- Guides the water to a pool robot's impeller and out of its top, and makes it come through two filter baskets instead of the hood's seams.
- Datum: robot's centre, z up from the pool floor.
- The impeller is 66.4 mm across, at z 195 to 207. The hood's outlet begins at z 218.
- Chassis: a ledge at z 141.5 outside y ±129.7; side walls at x ±154.7. Each side wall has a slot at y 0 for a drive, 31 mm wide at the ledge's height and open at its top; behind it stands a side frame, its face at x ±157.5.
- Motor box: top at z 168; four posts with 2.9 mm bores end at z 186, at x ±44, y ±30. Two cable fittings stand on it at x -74, y ±15; their leads must leave above the suction room.
- Baskets at y ±100.5 are 219.6 × 48.6 mm at their rim, z 189.5, and lift out. Their catches stand out 2 mm at each end, 12 wide.
- A finger guard, 66 mm across, is fixed over the impeller at x ±28.
- Suction up to 1 kPa.
- 20,000 a year.

Everything that separates suction from the hood goes into one ABS moulding, because each joint would leak.

The deck is a tray turned upside down, with 2.5 mm walls. Its rim comes within 0.1 mm of the chassis ledge and 0.25 mm of the side walls, so little water gets round it there. At the side walls' two slots, though, the rim stands 3 mm from the side frame. Left open, these holes of 31 × 3 mm would leak about as much as all the rest of the rim. A tongue on the deck can't fill them: on its way down it would strike the boss behind the handle's pivot, which stands 2 mm in from each side frame's face above the slot. So the side frame's designer is asked for a moulded rib across the slot at z 143 to 145, 30 mm long and standing 2.7 mm in from the frame's face. It fills 81 of each hole's 93 mm² and leaves 0.3 mm to the deck's end, which still passes it from above. Until the frames have this rib, both holes stay open. At 1 kPa the suction pulls the deck down with about 53 N, which the ledge and the motor box's four posts take.

In the middle rises a bore that narrows to 68 mm at its top, 0.9 to 1.0 mm clear of the impeller's tips. Its mouth is rounded with an 8 mm radius so that the flow doesn't tear off the edge. It ends at z 217.8, just under the hood.

The baskets pass through two openings with 0.35 mm of room, notched at the ends for their catches. Round the cable fittings a well comes down to 0.3 mm above the motor box, so the leads run over the deck. Two lugs in the bore take the finger guard's screws.

The model, in build123d:

```python
"""Duct. The deck round its bell shuts the room that the pump empties, so that the water must come through the baskets. Two lugs carry the grille."""

import math
from build123d import *

WALL = 2.5
DRAFT = 1.0
LOW_DRAFT = 0.6  # cores, ribs and posts
OUTLET_D, OUTLET_Z = 68, 218
TUB_X = 156
TUB_Y = 131
TUB_Z = 22
TUB_STEP = 139
FLOOR_Z = TUB_Z + WALL
INLET_Y = 100.5
BOX_TOP = 168
GLAND = (-74, -15, 16)
DUCT_Z, DUCT_TOP, DUCT_SCREW_X, DUCT_SCREW_Y = 186, OUTLET_Z - 0.2, 44, 30
WELL_SIZE, DECK_PLAY = (40, 58), 0.35  # the well round gland and light socket
GRILLE_SCREW_R, GRILLE_LUG = 28, 8
BASKET_X = 107.5
BASKET_Y = 22
BASKET_HEIGHT = 165
BASKET_DRAFT = 0.8
CAP_ARM = 12
PILOT = 2.8
CLEAR = 3.9
SMALL_PILOT = 2.3
SMALL_BOSS_D = 6
X = Vector(1, 0, 0)
Z = Vector(0, 0, 1)


def slope(length, draft=LOW_DRAFT):
    return length * math.tan(math.radians(draft))


def peg(at, way, d, length, draft=LOW_DRAFT):
    """A boss or hole that starts at d across and narrows along way."""
    plane = Plane(origin=at, z_dir=way)
    return Solid.make_cone(d / 2, d / 2 - slope(length, draft), length, plane) if draft else Solid.make_cylinder(d / 2, length, plane)


def pin(at, way, d, length):
    return peg(at, way, d, length, 0)


def pilot(at, way, depth, d=PILOT):
    """The cored hole for a thread-forming screw."""
    return peg(at, way, d + 0.1, depth)


def pad(at, way, along, length, width, height, radius=0.0, draft=LOW_DRAFT):
    """A rib, pad or pocket of length x width that narrows along way."""
    plane, wires = Plane(origin=at, x_dir=along, z_dir=way), []
    for rise in (0, height):
        less = slope(rise, draft)
        wire = Wire.make_rect(length - 2 * less, width - 2 * less)
        wires.append((plane.offset(rise)).location * (wire.fillet_2d(radius - less, wire.vertices()) if radius else wire))
    return Solid.make_loft(wires, ruled=True)


def around(solid, count, first=0.0):
    return [Rot(0, 0, first + k * 360 / count) * solid for k in range(count)]


def deck(inset=0.0):
    """A tray, upside down, that stands inside the chassis's rim. At the rim's two slots its ends stand 3 from the side frames until these get their ribs."""
    low, top, past = FLOOR_Z + TUB_STEP - TUB_Z + 0.1, DUCT_Z + WALL - inset, bool(inset)
    x, y = TUB_X - WALL + slope(low - TUB_Z) - 0.25 - inset, TUB_Y + 0.2 - inset
    return pad((0, 0, low - past), Z, X, 2 * x, 2 * y, top - low + past, 4 - inset)


def well(grow=0.0, past=0.0):
    """It comes down on the motor box, so that the leads run above the deck."""
    return pad((GLAND[0], 0, BOX_TOP + 0.3 - past), Z, X, WELL_SIZE[0] + 2 * grow, WELL_SIZE[1] + 2 * grow, DUCT_Z - BOX_TOP + 1 + 3 * past, 8 + grow, -DRAFT)


bore, bell = OUTLET_D / 2, 8
x, y = (half + slope(BASKET_HEIGHT, BASKET_DRAFT) + DECK_PLAY for half in (BASKET_X, BASKET_Y))
with BuildPart() as duct:
    add(deck())
    add([deck(WALL), pin((0, 0, DUCT_Z), Z, 2 * (bore + bell + 2), WALL)], mode=Mode.SUBTRACT)
    add(well(2))
    with BuildSketch(Plane.XZ) as section:
        Polygon((bore + 0.3, DUCT_Z), (bore + bell + 3, DUCT_Z), (bore + bell + 3, DUCT_Z + WALL), (bore + WALL + 0.3, DUCT_Z + WALL),
                (bore + WALL, DUCT_TOP), (bore, DUCT_TOP), align=None)
        fillet(section.vertices().sort_by_distance((bore, DUCT_Z, 0))[0], bell)
        fillet(section.vertices().sort_by_distance((bore + WALL + 0.3, DUCT_Z + WALL, 0))[0], bell - WALL)
    revolve(axis=Axis.Z)
    lug_from = GRILLE_SCREW_R - SMALL_BOSS_D / 2
    add(around(pad(((lug_from + bore + 2) / 2, 0, DUCT_TOP), -Z, X, bore + 2 - lug_from, SMALL_BOSS_D, GRILLE_LUG, 2.8), 2))
    with BuildSketch(Plane.XY.offset(DUCT_Z)):
        with Locations((0, INLET_Y), (0, -INLET_Y)):
            RectangleRounded(2 * x, 2 * y, 7.8)
            Rectangle(2 * (x + 2), CAP_ARM + 2 * DECK_PLAY)
        with GridLocations(2 * DUCT_SCREW_X, 2 * DUCT_SCREW_Y, 2, 2):
            Circle(CLEAR / 2)
    extrude(amount=WALL, mode=Mode.SUBTRACT)
    add([well(0, 1), *around(pilot((GRILLE_SCREW_R, 0, DUCT_TOP), -Z, GRILLE_LUG, SMALL_PILOT), 2)], mode=Mode.SUBTRACT)

result = duct.part
```
